- Gripping face of a robot finger that loads machined parts, often wet with coolant or oil.
- It covers a flat anodised plate, 23 x 57 mm with 3 mm corner radii. The plate has three holes of 4 mm or less, whose screws and pin end below the surface.
- With the gripper shut and unloaded, the two plates stand 3.0 mm apart at the root and 2.6 mm at the tip. The pads have to meet there, so that thin parts can be held. Under load, the play in the finger's pivots lets each plate tilt back by about 0.2°, which brings the two parallel.
- Pressing force: 40 N normally, about 150 N at the motor's limit.
- The heaviest part is 3.5 kg, held between two pads.
- The pad wears and will be replaced by the user.
- Quantity: 1,200 a year, plus spares.

Grip comes first. Holding 3.5 kg at rest between two pads at 40 N needs a friction coefficient of 34.3/80 = 0.43. Dry rubber gives that, bare metal does not; oily parts remain a limit. Oil or coolant brings rubber down to about 0.2 or less, and 0.2 x 80 N carries only 1.6 kg at rest. So the pad as drawn misses the 3.5 kg on wet parts by more than half. Over 0.8 kg, which leaves half the grip for the arm's movements, a part must be wiped dry before it is gripped, and so must the pads if the last part was wet; the manual has to say so. I choose NBR because it withstands oil and coolant.

Each pad is 1.5 mm thick, half the gap at the root. At the tip the two are 0.4 mm too thick between them. The rubber can't give that up: a mean squeeze of 0.1 mm in 1.5 mm, at 4 MPa over 1,260 mm², takes over 300 N. The play in the pivots does it: the plates tilt back until they are parallel as the fingers close, so the pads meet over their whole length.

The outline is 22.4 x 56.4 mm with 2.7 mm corners. That keeps the edge 0.3 mm inside the plate, where a part sliding in is less likely to peel it. A flat shape of even thickness needs no mould: a steel-rule die cuts it from sheet. It has no holes, so its whole back can be bonded.

CAD program (FreeCAD, mm):

```python
"""Finger pad."""

import FreeCAD as App
import Part
from FreeCAD import Vector

PAD_X = -11
FINGER_IN = -9.5
FINGER_Z = (9, 66)
FINGER_HALF = 11.5

inset = 0.3
thickness = FINGER_IN - PAD_X

pad = Part.makeBox(
    2 * (FINGER_HALF - inset),
    FINGER_Z[1] - FINGER_Z[0] - 2 * inset,
    thickness,
    Vector(-(FINGER_HALF - inset), FINGER_Z[0] + inset, 0),
)
corners = [e for e in pad.Edges if e.BoundBox.ZLength > thickness / 2]
pad = pad.makeFillet(3 - inset, corners)

result = pad
Part.show(result)
```
